Holds buffer and a gel tray while 150 V DC runs lengthwise through them; 5,000 a year. Datum: centre, rim plane, mm.
- Tray: 65 x 75 base, sides leaning out 1°, 24 high, 78 wide on top; play under 0.5 a side. Cover the gel, 8 above its base, by 3 to 6 with at most 300 mL.
- Two electrode carriers at (-104.5, -40) and, turned 180°, (104.5, 40): 23 flange on the rim, 20.5 spigot, 9 tail bore ending 31.5 down, 3.4 web toward the well, 3 x 81 bar 21.4 from the axis and 42.5 down.
- Their barbs, 8.6 wide and 13.7 down, face -x and +y and hold 8 N; between them a 4 wide button stands out to 12.5 from the axis.
- Lid: rests 1.5 above the rim, on the flanges and on pips at (-104.5, 40) and (104.5, -40), engages the carriers' pins by 11, has 8.5 wide openings: a round one at (103, 18) and a slot with end centres at (-103, -13) and (-103, -7). Reversed, it must not connect.
- Overfilling must not reach the pins.
- Four feet, 8 across and 2 high, are glued on below at (±82, ±37.5).

One polycarbonate injection moulding leaves no joint below the liquid. Its walls are 2.5 mm thick, those of the cups 2 mm, and lean out for release.

Between two wells, a platform 21.5 mm high brings the gel's top to 29.5 mm above the tank's underside, from which all heights here count. Guides end at 34 mm and mark the level: 4.5 mm of cover with about 255 mL. Guides and stops stand 0.3 mm off the tray.

The carriers hang in drained cups outside two corners. Each cup has a slit for the web, a peg for the tail and a window with ledges for the barbs. The windows face different ways, so the carriers cannot be swapped. The slits' sills are at 42.5 mm and the long walls dip to 39 mm, so excess buffer spills over the sides.

Two posts rise 19 mm above the rim at unequal offsets. A reversed lid lands on them 17.5 mm higher than usual, 6.5 mm beyond the pins' 11 mm engagement as long as it lies level. Posts of 13 mm would leave only 0.5 mm, which is too little: the sockets lie 27 and 22 mm to either side of the posts' line, and about 4 N on each would twist the lid, reckoned as a flat 104 x 2.5 mm strip, until both pins touch. Closing 6.5 mm takes 13 times the force.

The model, in FreeCAD:

```python
"""Tank. Heights count from its underside, 45.5 mm below the rim."""

from math import radians, tan

import FreeCAD as App
import Part
from FreeCAD import Vector

WALL, DRAFT = 2.5, 1
LEAN = tan(radians(DRAFT))
INSIDE_R, ROOT_R = WALL / 2, 0.6  # inside corners, and roots where there is less room
TANK_L, TANK_W, TANK_R, TANK_DRAFT, RIM = 180, 90, 3, 1.5, 45.5
TUNNEL_L, PLATFORM = 103, 21.5
WELL_R = 1  # round the wells' floors and the platform; it clears the electrodes' feet
DIP_L, DIP_Z = 145, 39
LOBE_X, LOBE_Y, LEDGE_X = 104.5, 40, 109
CUP_R, CUP_WALL, CUP_Z, CUP_TAPER = 12.5, 2, 11.5, 5
SLIT_W, SILL_Z = 3.9, 42.5  # the sill lies above the dips, so that buffer spills there and not into the cups
LOCATOR_R, LOCATOR_WALL, LOCATOR_H, LOCATOR_LEAD = 4.35, 2, 3.2, 1.3  # peg that holds and closes the carrier's tail
DRAIN_R, DRAIN_W = (4.6, 7), 6.5  # two openings in each cup's floor
FILL_Z = 34  # top of the tray's guides and highest level: 0.3 l of buffer alone, or 4.5 mm over a 5 mm gel in its tray
GUIDE_T, GUIDE_X, GUIDE_PLAY, GUIDE_LEAD, STOP_L, STOP_H = 1.6, 30, 0.3, 2.5, 5, 6  # side guides and end stops for the tray
PEG_YS, PEG_L, PEG_H = (15.5, 70.5), 3.5, 4.2
POST_D, POST_TOP = 7.5, 64.5  # holds a reversed lid's sockets 6.5 mm off the pins, too far to twist it into contact lightly
POSTS = [(-103, -13), (103, 18)]  # unequal offsets key the lid
FOOT_D = 8
FOOT_GRID = (164, 75)


def pos(x, y, z=0, turn=0):
    """A placement at a point, turned about z."""
    return App.Placement(Vector(x, y, z), App.Rotation(Vector(0, 0, 1), turn))


CUPS = [pos(-LOBE_X, -LOBE_Y), pos(LOBE_X, LOBE_Y, turn=180)]
PLAIN_CORNERS = [(-LOBE_X, LOBE_Y), (LOBE_X, -LOBE_Y)]
BAR_X = 21.4
BAR_T = 3
LATCHES = 0, 90  # the two carriers' latches point different ways, so that each fits only its own cup
CATCH_Z = 32
HOOK = 5
TAB_X = 9.3
TAB_W = 4
TAB_Z = 28.5
FLAT_X = 6.5
BARBS_W = 8.6
LATCH_PLAY = 0.3
GEL_W = 60
GEL_L = 75


def placed(shape, placements):
    """Copies of a shape, one at each placement."""
    return [shape.transformed(p.toMatrix()) for p in placements]


def prism(points, direction):
    """A polygon extruded along a vector."""
    return Part.Face(Part.makePolygon(points + points[:1])).extrude(direction)


def trapezium(low, high, z0, z1):
    """Corners of a trapezium that is `low` wide at z0 and `high` wide at z1."""
    return (-low / 2, z0), (low / 2, z0), (high / 2, z1), (-high / 2, z1)


def level(shape, z):
    """The edges that lie flat at height z."""
    return [
        e for e in shape.Edges
        if all(abs(p.z - z) < 1e-3 for p in [e.CenterOfMass] + [v.Point for v in e.Vertexes])
    ]


def across(corners, z, radius):
    """A prism right across the tank, with its long edges at height z rounded."""
    bar = prism([Vector(x, -TANK_W, h) for x, h in corners], Vector(0, 2 * TANK_W, 0))
    return bar.makeFillet(radius, [e for e in level(bar, z) if abs(e.CenterOfMass.y) < 1e-3])


def block(length, width, radius, z0, z1):
    """A block with round corners and the tank's draft, from z0 to z1; its sizes are those at z = 0."""
    x, y = length / 2 - radius, width / 2 - radius
    r0, r1 = [radius + z * tan(radians(TANK_DRAFT)) for z in (z0, z1)]
    long = prism(
        [Vector(a, -y, z) for a, z in trapezium(2 * (x + r0), 2 * (x + r1), z0, z1)], Vector(0, 2 * y, 0)
    )
    wide = prism(
        [Vector(-x, b, z) for b, z in trapezium(2 * (y + r0), 2 * (y + r1), z0, z1)], Vector(2 * x, 0, 0)
    )
    corner = Part.makeCone(r0, r1, z1 - z0, Vector(0, 0, 0), Vector(0, 0, 1), 90)
    corners = placed(corner, [pos(x, y, z0), pos(-x, y, z0, 90), pos(-x, -y, z0, 180), pos(x, -y, z0, 270)])
    return long.fuse([wide] + corners).removeSplitter()


def cup_bore(z):
    """A cup's inner radius at height z."""
    return CUP_R - CUP_WALL - (RIM - z) * tan(radians(CUP_TAPER))


def guide(length, height):
    """A drafted rib along x, with a ramp that leads in to its guiding edge at x = 0."""
    lean = 2 * height * LEAN
    front = prism(
        [Vector(length / 2 + x, -GUIDE_T, z) for x, z in trapezium(length, length - lean, 0, height)],
        Vector(0, 2 * GUIDE_T, 0),
    )
    section = prism(
        [Vector(-1, y, z) for y, z in trapezium(GUIDE_T, GUIDE_T - lean, 0, height)],
        Vector(length + 2, 0, 0),
    )
    rib = front.common(section)
    return rib.makeChamfer(GUIDE_LEAD, [min(level(rib, height), key=lambda e: e.CenterOfMass.x)])


def slit(width, sill, lead, x0, x1):
    """A drafted slit from x0 to x1, open at the rim, where it has a lead-in."""
    half = [(width / 2 - 0.05, sill), (width / 2, RIM - lead), (width / 2 + lead, RIM)]
    outline = half + [(-y, z) for y, z in reversed(half)]
    return prism([Vector(x0, y, z) for y, z in outline], Vector(x1 - x0, 0, 0))


def drains():
    base = Vector(0, 0, CUP_Z)
    ring = Part.makeCylinder(DRAIN_R[1], CUP_WALL, base).cut(Part.makeCylinder(DRAIN_R[0], CUP_WALL, base))
    return ring.common(Part.makeBox(DRAIN_W, 2 * CUP_R, CUP_WALL, Vector(-DRAIN_W / 2, -CUP_R, CUP_Z)))


def catch(x, drop=0):
    """A point of the catching face; it rises outward, so that a pull draws the barbs in."""
    return -x, CATCH_Z - drop + (x - TAB_X) * tan(radians(HOOK))


def window(outer=CUP_R + 1):
    """The opening in a cup's side: a slit for the button, and below it the two ledges for the barbs."""
    inner, sill = FLAT_X + 0.7, TAB_Z - 1
    half = BARBS_W / 2 + LATCH_PLAY
    outline = [catch(inner), catch(outer), (-outer, sill), (-inner, sill)]
    opening = prism([Vector(x, -half, z) for x, z in outline], Vector(0, 2 * half, 0))
    return opening.fuse(slit(TAB_W + 2 * LATCH_PLAY, TAB_Z, 1, -outer, -inner)).removeSplitter()


def dip():
    """The lowered stretch of the tank's long walls."""
    return across(trapezium(DIP_L, DIP_L + 1, DIP_Z, RIM + 1), DIP_Z, 1.5)


floor = CUP_Z + CUP_WALL
cup = Part.makeCone(cup_bore(CUP_Z) + CUP_WALL, CUP_R, RIM - CUP_Z)
cup = cup.makeFillet(2.5, level(cup, 0))
cup.translate(Vector(0, 0, CUP_Z))
bore = Part.makeCone(cup_bore(floor), cup_bore(RIM), RIM - floor)
bore = bore.makeFillet(ROOT_R, level(bore, 0))
bore.translate(Vector(0, 0, floor))
locator = Part.makeCone(LOCATOR_R, LOCATOR_R - LOCATOR_H * LEAN, LOCATOR_H)
locator = locator.makeChamfer(LOCATOR_LEAD, level(locator, LOCATOR_H))
locator.translate(Vector(0, 0, floor))

tank = block(TANK_L, TANK_W, TANK_R, 0, RIM)
tunnel = across(trapezium(TUNNEL_L, TUNNEL_L - 1, 0, PLATFORM - WALL), PLATFORM - WALL, 1)
tank = tank.cut(tunnel)
tank = tank.makeFillet(1.5, level(tank, 0))

# End ledges, and two cups, each tied to the wall by a neck
ledges = Part.makeBox(2 * LEDGE_X, 2 * LOBE_Y, WALL, Vector(-LEDGE_X, -LOBE_Y, RIM - WALL))
tank = tank.fuse(ledges).removeSplitter()
tank = tank.makeFillet(INSIDE_R, [
    e for e in level(tank, RIM - WALL)
    if abs(e.CenterOfMass.y) < 1e-3 and abs(e.CenterOfMass.x) < LOBE_X
])
corners = [
    Part.makeBox(10, TANK_W + 1, WALL, Vector(x - 5, -(TANK_W + 1) / 2, RIM - WALL))
    for x in (-(TANK_L + 6) / 2, (TANK_L + 6) / 2)
]
corners += [Part.makeCylinder(CUP_R, WALL, Vector(x, y, RIM - WALL)) for x, y in PLAIN_CORNERS]
tank = tank.fuse(corners).removeSplitter()
neck = prism(
    [
        Vector(CUP_R - 3, y, z)
        for y, z in trapezium(SLIT_W + 2 * CUP_WALL - 0.3, SLIT_W + 2 * CUP_WALL, SILL_Z - CUP_WALL, RIM)
    ],
    Vector(6, 0, 0),
)
tank = tank.fuse(placed(neck, CUPS)).removeSplitter()
tank = tank.fuse(placed(cup, CUPS)).removeSplitter()

# Wells and platform
room = block(TANK_L - 2 * WALL, TANK_W - 2 * WALL, 1.5, WALL, WALL + RIM)
platform = across(trapezium(TUNNEL_L + 2 * WALL, TUNNEL_L + 2 * WALL - 1, 0, PLATFORM), PLATFORM, 2)
room = room.cut(platform)
along_walls = [
    e for e in room.Edges
    if abs(e.CenterOfMass.y) > 1 and WALL + 1 < e.CenterOfMass.z < PLATFORM + 1
]
room = room.makeFillet(WELL_R, level(room, WALL) + along_walls)
tank = tank.cut(room)
tank = tank.cut(dip())

# Side guides, which also bar the current's way past the tray, and end stops
side, end, reach = GEL_W / 2 + WALL + GUIDE_PLAY, GEL_L / 2 + GUIDE_PLAY, TANK_W / 2 - 0.5
halves = [pos(0, 0, PLATFORM), pos(0, 0, PLATFORM, 180)]
ribs = placed(
    guide(reach - side, FILL_Z - PLATFORM),
    [half * pos(x, side, turn=90) for half in halves for x in (-GUIDE_X, GUIDE_X)],
)
ribs += placed(
    guide(STOP_L, STOP_H),
    [half * pos(end, y) for half in halves for y in (-(GEL_W + WALL) / 2, (GEL_W + WALL) / 2)],
)
# Pegs on both sides of each electrode's bar
ribs += placed(
    guide(PEG_L, PEG_H),
    [
        place * pos(BAR_X, y, WALL, turn) * pos(BAR_T / 2 + GUIDE_PLAY, 0)
        for place in CUPS for y in PEG_YS for turn in (0, 180)
    ],
)
tank = tank.fuse(ribs).removeSplitter()

# Cup bores, with a slit for the web, drains, a window for the latch and a hollow peg for the tail
tank = tank.cut(placed(bore, CUPS))
tank = tank.cut(placed(slit(SLIT_W, SILL_Z, 0.6, CUP_R - 5, CUP_R + 5), CUPS))
tank = tank.cut(placed(drains(), CUPS))
tank = tank.cut(placed(window(), [place * pos(0, 0, turn=turn) for place, turn in zip(CUPS, LATCHES)]))
tank = tank.fuse(placed(locator, CUPS)).removeSplitter()
hollow_r = LOCATOR_R - LOCATOR_WALL
hollow = Part.makeCone(
    hollow_r, hollow_r - LOCATOR_H * tan(radians(CUP_TAPER)), LOCATOR_H, Vector(0, 0, CUP_Z)
)
tank = tank.cut(placed(hollow, CUPS))

# Hollow posts
post_h = POST_TOP - RIM
post = Part.makeCone(POST_D / 2, POST_D / 2 - post_h * LEAN, post_h)
post = post.makeFillet(1, level(post, post_h))
tank = tank.fuse(placed(post, [pos(x, y, RIM) for x, y in POSTS])).removeSplitter()
core = Part.makeCone(POST_D / 2 - 1.7, POST_D / 2 - 1.7 - post_h * LEAN, post_h)
tank = tank.cut(placed(core, [pos(x, y, RIM - WALL) for x, y in POSTS]))

# Rings round the feet
ring = Part.makeCylinder(FOOT_D / 2 + 1.4, 0.6).cut(Part.makeCylinder(FOOT_D / 2 + 0.3, 0.6))
feet = [pos(i * FOOT_GRID[0] / 2, j * FOOT_GRID[1] / 2, -0.6) for i in (-1, 1) for j in (-1, 1)]
tank = tank.fuse(placed(ring, feet)).removeSplitter()

result = tank
Part.show(result)
```
